The battery pack of a small robot needs a shelf in a stack of spacers. Positions are x along the robot and y from the shelf's centre line, in mm.

- Spacers: 7 mm across, above and below, with M3 screws through them at x = -63 and 17, y = ±16.5.
- Two flat cells, 60 x 50 x 6 mm and 38 g each, lie centred at x = -26, one on top and one below. Cable ties 3.6 mm wide hold both, at x = -35 and -17, and must not slip.
- Toggle switch with an M6 neck at x = 35, y = 0, pushed with up to 10 N.
- Two circuit boards, 28 x 17 mm, beside the switch at x = 38, y = ±18.
- Two 1.8 mm wires pass through between the cells and the switch.
- The shelf must not conduct. Ten a year.

Everything here is a flat outline with holes, so I laser-cut it from 3 mm acrylic, which insulates and needs no tooling.

The shelf runs from x = -68 to 52 and is 56 mm wide. That covers the 50 mm cells with 3 mm to spare on each side, and both circuit boards. At each tie the edges have notches 4.6 mm wide and 3 mm deep. Their floors are 50 mm apart, level with the cells' sides, so the ties run straight and cannot slide along.

The switch sits in a 6.2 mm hole on a tongue beyond the last spacers. A push of 10 N at 18 mm from the screws makes 180 N mm. Across the two screw holes that is 2.4 MPa, which acrylic stands easily.

A 6 mm hole at x = 24 passes both wires. The screw holes are 3.4 mm, and the corners are rounded to 3 mm.

The part in FreeCAD (millimetres):

```python
"""Cell deck."""

import FreeCAD as App
import Part
from FreeCAD import Vector

M3_CLEAR = 3.4
DECK_T = 3
DECK_X0 = -68
TONGUE_X = 52
DECK_U = 31
DECK_W = 56
POST_AFT = -63
POST_FORE = 17
POST_SPAN = 33
CELL = (60, 50, 6)
TIE_X = (-35, -17)
TIE_W = 3.6
SWITCH_X, SWITCH_HOLE = 35, 6.2
LEAD_HOLE_X, LEAD_HOLE_D = 24, 6
POST_US = (DECK_U - POST_SPAN / 2, DECK_U + POST_SPAN / 2)


def hole(x, y, d):
    return Part.makeCylinder(d / 2, DECK_T + 2, Vector(x, y, -1))


def deck_blank(x1, post_xs):
    blank = Part.makeBox(x1 - DECK_X0, DECK_W, DECK_T, Vector(DECK_X0, -DECK_W / 2, 0))
    corners = [e for e in blank.Edges if abs(e.Length - DECK_T) < 1e-6]
    blank = blank.makeFillet(3, corners)
    return blank.cut([hole(x, u - DECK_U, M3_CLEAR) for x in post_xs for u in POST_US])


deck = deck_blank(TONGUE_X, (POST_AFT, POST_FORE))

notch_x, notch_y = TIE_W + 1, DECK_W - CELL[1]
cuts = [
    Part.makeBox(notch_x, notch_y, DECK_T + 2,
                 Vector(x - notch_x / 2, way * DECK_W / 2 - notch_y / 2, -1))
    for x in TIE_X for way in (1, -1)
]  # notches for the ties
cuts.append(hole(SWITCH_X, 0, SWITCH_HOLE))
cuts.append(hole(LEAD_HOLE_X, 0, LEAD_HOLE_D))

result = deck.cut(cuts).removeSplitter()
Part.show(result)
```
